On a cutting machine, springs hold three drive pinions in their racks. Each spring sits round an M10 threaded rod, between a fixed plate and a 30 mm washer with a nut behind it, and must work at 52 mm long. If the teeth push too hard, the rod is pulled through the plate; this has to end after 1 mm, or the pinion could jump. A stop is needed on the rod inside the spring, whose bore is 18 mm in the tightest case. The rod's hole in the plate is up to 13 mm wide. The stop takes up to 0.6 kN, and its gap must be set at assembly without gauges. Volume: 300 a year.

One length can set both values. A sleeve 51 mm long, set 1 mm off the plate, has its far end exactly 52 mm away, so the washer drawn down on it fixes the spring's length as well.

The sleeve screws on the rod. Before the spring goes on, the fitter pushes the pinion fully into its rack and holds it there: any distance it stands back would be added to the gap and to the spring's length. The fitter turns the sleeve until it touches the plate, then backs it off two thirds of a turn, which is 1 mm at M10's 1.5 mm pitch. Only the 15 mm at the washer's end is threaded; the other 36 mm is bored to 10.5 mm, which keeps the tapping short.

The outside is 16 mm: 1 mm clear all round in the tightest spring, yet wider than the 13 mm hole. The ring that lands there is 68 mm², so 600 N gives 9 MPa, and plain S235 will do. It is drilled and parted from bar, faced to length, tapped and blackened.

CAD program (OpenSCAD, mm):

```openscad
// Stop sleeve, its threaded end, at the washer, on z = 0. Screwed up the rod until it touches and turned back by the lift; the nut then draws spring and washer down on it.

$fn = 96;

mesh_spring_fitted_length = 52;
mesh_lift = 1;
sleeve_d = 16;
sleeve_bore = 10.5;
sleeve_thread = 15;
thread_bore = 10;
eps = 0.01;

length = mesh_spring_fitted_length - mesh_lift;

difference() {
    cylinder(d = sleeve_d, h = length);
    translate([0, 0, -eps])
        cylinder(d = thread_bore, h = length + 2 * eps);
    translate([0, 0, sleeve_thread])
        cylinder(d = sleeve_bore, h = length - sleeve_thread + eps);
}
```
